Robots with a tool hose need blocks that hold it. Two are mounted on each robot and a third ships loose, which makes 900 a year.

Measured from the hose's axis:
- The hose sits in a slit plastic bush of 83.9 mm outside diameter. The bush snaps in from one end. Its collar, 92 mm across, and its barb, 84.7 mm across, leave 36.2 mm between them.
- On one side a steel bracket, 6.35 mm thick, offers a flat face 62 mm from the axis. Two M8 × 25 screws come through it, 38 mm either side of the middle and halfway along the block.

The moving hose tugs with up to 200 N. The hall is dusty, and the hose is changed now and then, so the bush must go in and out many times without wearing the block.

The bush's barb scrapes through the bore at each hose change. Acetal is tough and slippery enough for such rare rubbing, and doesn't rust. At 900 a year I mill the block from plate. A mould would have to be paid off over few parts, and walls this thick would sink as they cool.

The block is 36 mm long, so the bush's collar and barb hold it with 0.2 mm of play. The bore is 84 mm with a small lead-in. Around it the wall is 16 mm, rounded on the free side and flat at the back.

The back is 62 mm from the axis, which leaves room for two blind M8 threads beside the bore. The screws engage almost 19 mm, more than twice their diameter, because plastic threads are weak. More than 9 mm of material remains between the ends of these holes and the bore.

CAD program (build123d, mm):

```python
"""Hose holder."""

import functools
import math
from collections import namedtuple
from build123d import *

LEAD_IN = 0.5
STRAP = 6.35
PITCH = {3: 0.5, 4: 0.7, 5: 0.8, 6: 1, 8: 1.25, 10: 1.5, 12: 1.75, 14: 2, 16: 2}
TAP_DRILL = {3: 2.5, 4: 3.3, 5: 4.2, 6: 5, 8: 6.8, 10: 8.5, 12: 10.2, 14: 12, 16: 14}
POINT = 0.5 / math.tan(math.radians(59))  # a drill's point, per mm of diameter
HOLDER_R, HOLDER_BACK, HOLDER_T, HOLDER_BORE = 58, 62, 36, 84
HERE = Location()


def aim(origin, way):
    """The place at origin that looks along way; its x is the piece's x (or y, if it looks along x)."""
    way = Vector(way).normalized()
    return Plane(origin, x_dir=(0, 1, 0) if abs(way.X) > 0.99 else Vector(1, 0, 0) - way * way.X, z_dir=way).location


def outline(corners):
    """A face from corners (a, b); (a, b, radius) is rounded."""
    face = Face(Wire.make_polygon([c[:2] for c in corners]))
    for corner in corners:
        if len(corner) > 2 and corner[2]:
            face = face.fillet_2d(corner[2], [min(face.vertices(), key=lambda v: (Vector(v) - Vector(*corner[:2])).length)])
    return face if face.normal_at().Z > 0 else -face


def spun(corners, at=HERE, degrees=360):
    """The solid that the outline (radius, height) gives about the z of a place."""
    return at * Solid.revolve(Plane.XZ.location * outline(corners), degrees, Axis.Z)


def rod(r, low, high, at=HERE, r_high=None):
    return spun([(0, low), (r, low), (r if r_high is None else r_high, high), (0, high)], at)


def prism(corners, low, high, at=HERE):
    return at * Solid.extrude(Pos(0, 0, low) * outline(corners), (0, 0, high - low))


Drilled = namedtuple("Drilled", "at d depth thread tapped pitch reamed", defaults=(0, 0, 0, False))
Spot = namedtuple("Spot", "at d top")  # a counterbore or spot face, from top down to the place
Ring = namedtuple("Ring", "at inner outer top mouth", defaults=(0,))  # milled between two radii; a lead-in at height mouth
Flat = namedtuple("Flat", "at corners top")  # milled inside an outline
Screws = namedtuple("Screws", "places size length grip locked", defaults=(False,))  # places: where the heads bear; grip: from there to the tapped face


def tapped(at, size, deep, through=False, pitch=0):
    pitch, core = pitch or PITCH[size], size - pitch if pitch else TAP_DRILL[size]
    return Drilled(at, core, deep + (3.6 if through else 2.5) * pitch, size, deep + (2 * pitch if through else 0), pitch)


def threads(screws, through=0.0):
    """The tapped holes for a set of screws: blind, or through a wall of this thickness."""
    deep = through or screws.length - screws.grip + 1.5 * PITCH[screws.size]
    return [tapped(at * Pos(0, 0, -screws.grip), screws.size, deep, bool(through)) for at in screws.places]


def cutter(cut):
    if isinstance(cut, Drilled):
        mouth = [(cut.thread / 2, -cut.tapped), (cut.thread / 2, 2)] if cut.thread else [(cut.d / 2, 2)]
        core = [(cut.d / 2, -cut.depth)] * (cut.depth > cut.tapped) + [(cut.d / 2, -cut.tapped)] * bool(cut.thread)
        return spun([(0, 2), (0, -cut.depth - POINT * cut.d), *core, *mouth], cut.at)
    if isinstance(cut, Spot):
        return rod(cut.d / 2, 0, cut.top, cut.at)
    if isinstance(cut, Flat):
        return prism(cut.corners, 0, cut.top, cut.at)
    wall = [(cut.outer, cut.mouth - LEAD_IN), (cut.outer + 2 * LEAD_IN, cut.mouth + LEAD_IN), (cut.outer, cut.mouth + LEAD_IN)] if cut.mouth else []
    return spun([(cut.inner, 0), (cut.outer, 0), *wall, (cut.outer, cut.top), (cut.inner, cut.top)], cut.at)


def seat(at, r, deep, inner=0.0):
    """A bore with a lead-in, deep below the face at this place."""
    return Ring(at * Pos(0, 0, -deep), inner, r, deep + 1, deep)


def machined(blank, cuts, cores=()):
    with BuildPart() as piece:
        add(blank)
        for core in cores:
            add(core, mode=Mode.SUBTRACT)
        for kind in (Flat, Ring, Spot, Drilled):
            if tools := [cutter(cut) for cut in cuts if isinstance(cut, kind)]:
                add(tools, mode=Mode.SUBTRACT)
    return piece.part


HOLDER_BOLTS = Screws([aim((-HOLDER_BACK - STRAP, way * 38, 0), (-1, 0, 0)) for way in (1, -1)], 8, 25, STRAP)
HOLDER_OUTLINE = [(-HOLDER_BACK, -HOLDER_R, 3), (HOLDER_R, -HOLDER_R, HOLDER_R - 1), (HOLDER_R, HOLDER_R, HOLDER_R - 1), (-HOLDER_BACK, HOLDER_R, 3)]
HOLDER_CUTS = [seat(Pos(0, 0, HOLDER_T / 2), HOLDER_BORE / 2, HOLDER_T + 0.5), *threads(HOLDER_BOLTS)]


@functools.cache
def make_hose_holder():
    """The hose runs along z."""
    return machined(prism(HOLDER_OUTLINE, -HOLDER_T / 2, HOLDER_T / 2), HOLDER_CUTS)


result = make_hose_holder()
```
